- Needed: the yoke that closes a three-legged transformer core after the coil is on.
- Legs below: 16, 32 and 16 mm wide with 16 mm gaps, 96 mm overall, 58 mm deep, ending flush. Their outer top corners are chamfered 0.8 mm for welding.
- The legs are stamped from 0.5 mm electrical steel; their two windows are 16 x 48 mm.
- Peak flux to each side: 1.23 mWb at 50 Hz, at no more than about 1.4 T.
- Two M4 bolts pass through along the 58 mm depth, 80 mm apart and 8 mm above the joint. They clamp terminal boards to both ends.
- A flat steel strap, 54 x 24 mm, is welded on top.
- 40,000 a year, with little waste.

Each half of the yoke carries 1.23 mWb. At 16 mm high and 58 mm deep, about 97% of it steel and the rest the sheets' coating, that is 1.37 T, the same as in the legs, so more height would add mass for nothing. A 16 x 96 mm sheet is also exactly what the windows of two facing leg sheets leave over. The yoke therefore costs almost no extra steel.

The sheets are stamped and interlocked in the die, then butted on the legs as one block. This leaves a small air gap, accepted because interleaving single sheets takes long by hand.

The bolt holes are 5.5 mm, which keeps 0.75 mm round a centred M4 bolt. They lie over the middle of the outer legs, where about half of the flux has already turned down, so they crowd it little.

Chamfers of 0.8 mm on the lower outer corners complete the weld grooves. The top stays flat for the strap.

The part in FreeCAD (millimetres):

```python
"""I stack."""

import FreeCAD as App
import Part
from FreeCAD import Vector

SIDES = (-1, 1)
CORE_W, STACK, CORE_HOLE, WELD_GROOVE = 96, 58, 5.5, 0.8
LEG = CORE_W / 6
BOLT_Y = (CORE_W - LEG) / 2

x0 = -STACK / 2
half = CORE_W / 2

sheet = Part.Face(Part.makePolygon([
    Vector(x0, -half + WELD_GROOVE, 0),
    Vector(x0, half - WELD_GROOVE, 0),
    Vector(x0, half, WELD_GROOVE),
    Vector(x0, half, LEG),
    Vector(x0, -half, LEG),
    Vector(x0, -half, WELD_GROOVE),
    Vector(x0, -half + WELD_GROOVE, 0),
]))
stack = sheet.extrude(Vector(STACK, 0, 0))

for s in SIDES:
    hole = Part.makeCylinder(CORE_HOLE / 2, STACK + 2,
                             Vector(x0 - 1, s * BOLT_Y, LEG / 2), Vector(1, 0, 0))
    stack = stack.cut(hole)

result = stack
Part.show(result)
```
